At the top of a lifting machine's tower, a boom swings through 76° on a 50 mm pin, and this part carries the pin's bearings. It is welded into two 10 mm tower cheeks whose outer faces are 120 mm apart and whose holes are cut to suit it; the boom's own cheeks straddle it with 140 mm between them. The bearings are two wrapped bushes, 55 mm outside and 40 mm long. The pin pushes with up to about 55 kN, slowly, outdoors and without regular greasing. Yearly need: 60.

Two bushes want to sit as far apart as the boom allows, in one piece that keeps them in line. I turn a tube from S355, which welds well to the cheeks, and make it 138 mm long. That leaves 1 mm to the boom on each side.

Each end has a 55 mm seat, 40 mm deep. On the bushes the load is 55,000 / (2 × 50 × 40) = 14 MPa, light for this kind. Between the seats the bore is 52 mm, so the pin touches only the bushes.

An outside diameter of 80 mm leaves 12.5 mm of wall round the seats. Welding to the cheeks still pulls the tube slightly out of round, so the seats are bored to size after that weld. The end edges have 0.8 mm chamfers, which also lead the bushes in.

CAD program (build123d, mm):

```python
"""Pivot boss."""

from build123d import *

PIVOT_D = 50
BOSS_D = 80
BOSS_HALF = 69
CUT, UP = Mode.SUBTRACT, (Align.CENTER, Align.CENTER, Align.MIN)


def disc(d, z0, z1, mode=Mode.ADD):
    with Locations((0, 0, z0)):
        Cylinder(d / 2, z1 - z0, align=UP, mode=mode)


def ends(part, size):
    """Chamfers the round edges of a turned piece's two end faces."""
    levels = part.edges().filter_by(GeomType.CIRCLE).group_by(Axis.Z)
    chamfer(levels[0] + levels[-1], size)


d = BOSS_D
bore = PIVOT_D + 2
seat = PIVOT_D + 5
seat_l = 40
half = BOSS_HALF

with BuildPart() as part:
    disc(d, -half, half)
    disc(bore, -half, half, CUT)
    disc(seat, -half, seat_l - half, CUT)
    disc(seat, half - seat_l, half, CUT)
    ends(part, 0.8)

result = part.part
```
